Inside the robot's turning head, one part links the neck to the face display and the rear shell. Datum: neck axis, at the top of the neck's level flange.

- Neck: four M4 threads on a 31 mm circle at 45 degrees to the front. Cables rise through a 22 mm bore.
- Display, 190 g: four M3 threads on 50 x 50. The middle of its mounting plane is 59 mm forward and 102 mm up, and the plane leans back 13 degrees. The display lies in front of it.
- Rear shell: two M3 screws enter from behind at x ±22, 52 mm up, against a face 33 mm behind the axis.

The head weighs about 2.7 kg. If it is held while the motor drives, 3.8 N m acts about the neck axis, and the rear shell may pass on all of it. One per robot, 100 a year.

All three mating faces are square to one upright plane, so a single folded strip reaches them. I cut it by laser from 3 mm steel, make three bends, and zinc it. A machined block would be heavier and cost more for no gain in stiffness that matters here.

The middle lies flat on the neck, with a 22 mm hole for the cables and four 4.5 mm holes. Behind, a tab stands upright to 62 mm and has two tapped M3 holes, so the shell's screws need no nuts inside a closed head. In front, the strip slopes forward and up, then bends back to the display's 13 degrees.

The width is 70 mm, which leaves 10 mm from the centres of the display's holes to the edge. With 3.8 N m on two screws 44 mm apart, each takes 86 N. At the tab's root that is 4.3 N m on half the width, or 83 MPa against 235.

The model, in CadQuery:

```python
"""Head bracket.

The solid's origin is the neck axis at the top of the flange, with x forward, z up, and y along the brief's x.
The places in the constants are the robot's: x to the side, y back, z up from the floor.
"""

import math
import cadquery as cq

NECK_Y = 14
HEAD_FLOOR = 1304
FACE_AT = (0, -78, 1420)
FACE_LEAN = 13
HEAD_TAB_Y, HEAD_TAB_BOLTS = 47, [(-22, 1362), (22, 1362)]
SPINDLE_BORE = 22
SPINDLE_BOLT_R = 15.5
HEAD_FLOOR_T, BRACKET_T, BRACKET_W, DISPLAY_DEEP, DISPLAY_BOLTS = 6, 3, 70, 34, (50, 50)
CLEAR = {3: 3.4, 4: 4.5, 5: 5.5, 6: 6.6, 8: 9}  # clearance holes


def sin(degrees):
    return math.sin(math.radians(degrees))


def cos(degrees):
    return math.cos(math.radians(degrees))


def bent(path, thickness, width):
    """A strip bent along a middle line of (x, z) corners, with an inside radius of one thickness."""
    line = cq.Wire.makePolygon([cq.Vector(x, 0, z) for x, z in path]).fillet(1.5 * thickness)
    x, z = path[0]
    return cq.Workplane("XY", origin=(x, 0, z)).rect(thickness, width).sweep(line)


BRACKET_Z = HEAD_FLOOR + HEAD_FLOOR_T
FACE_PLANE = cq.Plane(
    origin=(NECK_Y - FACE_AT[1], FACE_AT[0], FACE_AT[2] - BRACKET_Z),
    xDir=(0, -1, 0),
    normal=(-cos(FACE_LEAN), 0, -sin(FACE_LEAN)),
)  # z runs back through the head
SPINDLE_BOLTS = [(SPINDLE_BOLT_R * cos(a), SPINDLE_BOLT_R * sin(a)) for a in range(45, 360, 90)]
BRACKET_FACE = [
    FACE_PLANE.toWorldCoords((0, v, DISPLAY_DEEP + BRACKET_T / 2)) for v in (-45, DISPLAY_BOLTS[1] / 2 + 12)
]
BRACKET_TAB = NECK_Y - HEAD_TAB_Y + BRACKET_T / 2
BRACKET_PATH = [(BRACKET_TAB, 62), (BRACKET_TAB, BRACKET_T / 2), (36, BRACKET_T / 2), *[(p.x, p.z) for p in BRACKET_FACE]]
HEAD_TABS = [(x, z - BRACKET_Z) for x, z in HEAD_TAB_BOLTS]

spindle_bore = cq.Workplane("XY").circle(SPINDLE_BORE / 2).extrude(BRACKET_T)
spindle_holes = cq.Workplane("XY").pushPoints(SPINDLE_BOLTS).circle(CLEAR[4] / 2).extrude(BRACKET_T)
display_holes = (
    cq.Workplane(FACE_PLANE)
    .workplane(offset=DISPLAY_DEEP)
    .rarray(*DISPLAY_BOLTS, 2, 2)
    .circle(CLEAR[3] / 2)
    .extrude(BRACKET_T)
)
tab_holes = (
    cq.Workplane("YZ", origin=(NECK_Y - HEAD_TAB_Y, 0, 0))
    .pushPoints(HEAD_TABS)
    .circle(3 / 2)
    .extrude(BRACKET_T)
)

bracket = (
    bent(BRACKET_PATH, BRACKET_T, BRACKET_W)
    .cut(spindle_bore)
    .cut(spindle_holes)
    .cut(display_holes)
    .cut(tab_holes)
)

result = bracket
```
